Seals a gripper's top cover and wipes what moves through it. Datum: centre of the cover plate's underside, Z up.

- Recess below: 110 × 32 mm, 0.8 deep, in a housing and its two end caps, which meet at X ±48.
- Plate: two round-ended slots, 20.4 wide and 40.4 long, centred at X ±30.5.
- Finger feet: 28 × 16, round-ended, centred at X ±26.5, moving 8 mm outward. Each carries a flat shim with its underside at Z 1.5.
- Jaw tops at Z −2 in a 21 mm channel. At full travel their drive slots reach X ±11.1; closed, the feet begin at X ±12.5. At full travel the drive wedge stands above the jaw tops, up to Z −1.1, where it is 11.5 wide and reaches X ±10.2.
- M2.5 screws at Y ±13.5, X ±9.5, ±33, ±51.5; 3 mm pins at X 0, Y ±13.5; 7.5 mm tool holes at X ±26, Y ±16.
- Coolant and chips stay out; purge air at 0.5 bar must escape. Moving jaws displace air inside.
- 1,500 a year.

Separate wipers would need joints just where dirt collects, so this is one nitrile moulding of 60 Shore A, bonded under the plate. The 0.8 mm sheet fills the recess. A bead 0.25 mm high runs round it inside the screws and is squeezed 24%.

Round each slot stands a wiper with a 0.9 mm root and a lip 0.3 mm thick all the way to its tip. Free, it reaches Z 1.7, so the shim bends it 0.2 mm. It leans outward at 45 degrees: dirt is scraped away, and purge air lifts the lip to leave. In rubber of about 3.6 MPa, 0.5 bar would bend the lip's free 1 mm by 1.5 × 0.05 × 1⁴ / (3.6 × 0.3³) = 0.77 mm, which is 0.55 mm down, over twice what the shim bends it. A lip that tapers from 1.1 to 0.4 mm and is bent 0.4 mm would move only about 0.1 mm down and shut the air in. The slot's edge clears the foot by 0.3 mm.

Below, a lip across each jaw's top closes off the drive chamber. It meets the jaw's top at X 11.3 to 12.4, inside the only strip that neither the drive slot nor the foot crosses. A nick 2 mm wide lets displaced air pass inside, so the stroke does not suck any in from outside. Edge notches clear the tool holes.

CAD program (CadQuery, mm):

```python
"""Top gasket."""

from math import sqrt
import cadquery as cq

HEAD_L = 96
TOP = 65.5
CHANNEL_W, FLOOR = 21, TOP - 20
LEAD_IN = 0.3
JAW_STROKE = 8
WEDGE_Z = FLOOR + 0.5  # underside of wedge and jaws
JAW_H = 17.5
LIP_T = 0.4
FINGER_X = 26.5
PLATE_T = 1.2
PLATE_TOP = TOP + PLATE_T
PLATE_SCREW_X, PLATE_END_SCREW_X, PLATE_SCREW_Y, MOUNT_NOTCH_D, PLATE_SLOT_R = (9.5, 33), 51.5, 13.5, 7.6, 10.2
SHIM_Z = PLATE_TOP + 0.3
PAD_Z = WEDGE_Z + JAW_H
NECK_L = 28
NECK_W = 16
NECK_PLAY = 0.3
SLOT_RUN = NECK_L - NECK_W + JAW_STROKE
TOP_GASKET_L, TOP_GASKET_W, TOP_GASKET_T, RECESS_R, GASKET_PLAY = 110, 32, 0.8, 3, 0.2
BEAD_L, BEAD_Y, BEAD_R, BEAD_W, BEAD_H = 104, 11.4, 2, 0.8, 0.25  # squeezed 24%
WIPER_FOOT_H, WIPER_ROOT_W, WIPER_ROOT_H, WIPER_LIP_T, WIPER_PRESS = 0.2, 0.9, 0.9, 0.3, 0.2  # thin enough for 0.5 bar to lift
CROSS_LIP_X, CROSS_LIP_T, CROSS_LIP_LEAN, CROSS_LIP_PRESS = 10.4, 1.1, 1.1, 0.25
BREATHER_W, BREATHER_H = 2, 0.2
MOUNT_X = 26
MOUNT_Y = 16
BOTH = (1, -1)
MOUNTS = [(i * MOUNT_X, j * MOUNT_Y) for i in BOTH for j in BOTH]
PLATE_SCREWS = [(i * x, j * PLATE_SCREW_Y) for x in (*PLATE_SCREW_X, PLATE_END_SCREW_X) for i in BOTH for j in BOTH]
PINS = [(0, j * PLATE_SCREW_Y) for j in BOTH]
SLOTS = [(i * (FINGER_X + JAW_STROKE / 2), 0) for i in BOTH]
GASKET_HOLE_D = 3.1


def edge_notches(places, width):
    """Round-ended notches that run from each place out through the front or back edge."""
    centres = [(x, y + width * (1 if y > 0 else -1)) for x, y in places]
    return cq.Workplane("XY").pushPoints(centres).slot2D(3 * width, width, 90).extrude(-TOP_GASKET_T)


inner, outer, tip = NECK_W / 2 + NECK_PLAY, PLATE_SLOT_R - GASKET_PLAY / 2, SHIM_Z + WIPER_PRESS - TOP
reach, edge = inner + tip - WIPER_ROOT_H, WIPER_LIP_T / sqrt(2)
bend = (inner + WIPER_LIP_T, WIPER_ROOT_H + WIPER_LIP_T - 2 * edge)  # keeps the lip's thickness down to its root
wiper = [(inner, 0), (outer, 0), (outer, WIPER_FOOT_H), (inner + WIPER_ROOT_W, WIPER_FOOT_H), bend, (reach + edge, tip - edge), (reach, tip), (inner, WIPER_ROOT_H)]
x, z = CROSS_LIP_X + CROSS_LIP_LEAN, PAD_Z - CROSS_LIP_PRESS - TOP
cross_lip = [(x, z), (x + LIP_T, z), (CROSS_LIP_X + CROSS_LIP_T, -TOP_GASKET_T), (CROSS_LIP_X, -TOP_GASKET_T)]

gasket = (
    cq.Workplane("XY")
    .rect(TOP_GASKET_L - 2 * GASKET_PLAY, TOP_GASKET_W - 2 * GASKET_PLAY)
    .extrude(-TOP_GASKET_T)
    .edges("|Z")
    .fillet(RECESS_R)
    .cut(cq.Workplane("XY").pushPoints(SLOTS).slot2D(SLOT_RUN + 2 * inner, 2 * inner).extrude(-TOP_GASKET_T))
    .cut(edge_notches(MOUNTS, MOUNT_NOTCH_D))
    .cut(cq.Workplane("XY").pushPoints(PLATE_SCREWS + PINS).circle(GASKET_HOLE_D / 2).extrude(-TOP_GASKET_T))
)

# The bead seals on housing and caps, inside the screws
bead_plane = cq.Workplane("XY", origin=(0, 0, -TOP_GASKET_T))
bead_inside = (
    bead_plane.rect(BEAD_L - BEAD_W, 2 * BEAD_Y - BEAD_W)
    .extrude(-BEAD_H)
    .edges("|Z")
    .fillet(BEAD_R - BEAD_W / 2)
)
bead = (
    cq.Workplane("XY", origin=(0, 0, -TOP_GASKET_T))
    .rect(BEAD_L + BEAD_W, 2 * BEAD_Y + BEAD_W)
    .extrude(-BEAD_H)
    .edges("|Z")
    .fillet(BEAD_R + BEAD_W / 2)
    .cut(bead_inside)
)
gasket = gasket.union(bead)

# Each wiper's foot sits in the plate's slot; its thin lip leans outward, scrapes the shim and lets the purge air out
side = cq.Workplane("YZ").polyline(wiper).close().extrude(SLOT_RUN / 2, both=True)
end = (
    cq.Workplane("YZ", origin=(SLOT_RUN / 2, 0, 0))
    .polyline(wiper)
    .close()
    .revolve(180, (0, 0, 0), (0, -1, 0))
)
half_ring = side.union(end)
ring = half_ring.union(half_ring.rotate((0, 0, 0), (0, 0, 1), 180))
for slot_x, slot_y in SLOTS:
    gasket = gasket.union(ring.translate((slot_x, slot_y, 0)))

# The cross lips wipe the jaws' tops; a nick in each passes the air that the jaws displace, so that none is drawn in from outside
lip = cq.Workplane("XZ").polyline(cross_lip).close().extrude(CHANNEL_W / 2 + LEAD_IN, both=True)
breather = cq.Workplane("XY", origin=(0, 0, z)).box(
    HEAD_L, BREATHER_W, CROSS_LIP_PRESS + BREATHER_H, centered=(True, True, False)
)
result = gasket.union(lip).union(lip.mirror("YZ")).cut(breather)
```
